On each side of a heavy vehicle's frame, upright posts keep the lifting gear from swaying into the frame. They are tabs of the 50 mm inner wall, at least 230 mm wide, and need bracing from outside. Two braces share each post.

Take the corner where the wall's outer face meets the strip below it as datum.
- The strip runs at least 275 mm outward. Where it is that narrow, the 50 mm top edge of the outer side plate lies beyond it, flush with it.
- Along the frame the strip slopes: by 12 to 15° under four of a vehicle's six braces of this kind, and by about 40° under the other two. The datum lies at each brace's higher face.
- Where this part stands, the post rises at least 387 mm above the strip, apart from its rounded corners.
- Side load: 90 kN outward on each brace, at the top. This is half of the side-shift cylinder's peak force.
- Wall and strip are weldable structural steel.
- People climb and reach past it.
- Yearly need: 36.

Half the post's width, 115 × 50 mm, would carry 90 kN × 385 mm alone. That is 723 MPa at its foot, so it would bend. A triangular plate standing across the strip gives depth where the moment is greatest.

It is 20 mm S355, 385 mm high, with a 275 mm foot, as wide as the narrowest strip. There the gusset alone has a section modulus of 252,000 mm³, and the stress falls to 137 MPa. Toward the top the moment fades and the wall copes by itself, so the plate narrows to 30 mm.

An upright toe, 19 mm high below its rounded corner, avoids a feather edge that the weld would burn away. The two outer corners are rounded to 20 mm. The plate is laser-cut, and its edges are broken 0.5 mm for hands and paint, except along the foot, which stays square for its weld.

Because the strip slopes, the foot touches it along one edge only. On the gentle slopes it gapes 4 to 5 mm under the other edge, and the fillet there needs a leg longer by that gap. On the steep ones it gapes 17 mm. That wedge is the weld's groove, and must be filled from its root through the full 20 mm; a plain fillet across it would not do.

The model, in CadQuery:

```python
"""Post gusset."""

import cadquery as cq

EDGE_BREAK = 0.5  # on the cut edges that a hand meets, before painting
GUSSET_T, GUSSET_W, GUSSET_TOP, GUSSET_TOE = 20, 275, 30, 25
GUSSET_H = 385

height = GUSSET_H

plate = (
    cq.Workplane("XY")
    .polyline([(0, 0), (GUSSET_W, 0), (GUSSET_W, GUSSET_TOE), (GUSSET_TOP, height), (0, height)])
    .close()
    .extrude(GUSSET_T)
    # the two corners at the ends of the slope
    .edges("|Z")
    .filter(lambda edge: edge.Center().x > 1 and edge.Center().y > 1)
    .fillet(20)
)

# Chamfers both edges of the cut round the plate. The face at the bottom stays square for its weld.
plate = plate.faces("|Z").edges("not <Y").chamfer(EDGE_BREAK)

result = plate
```
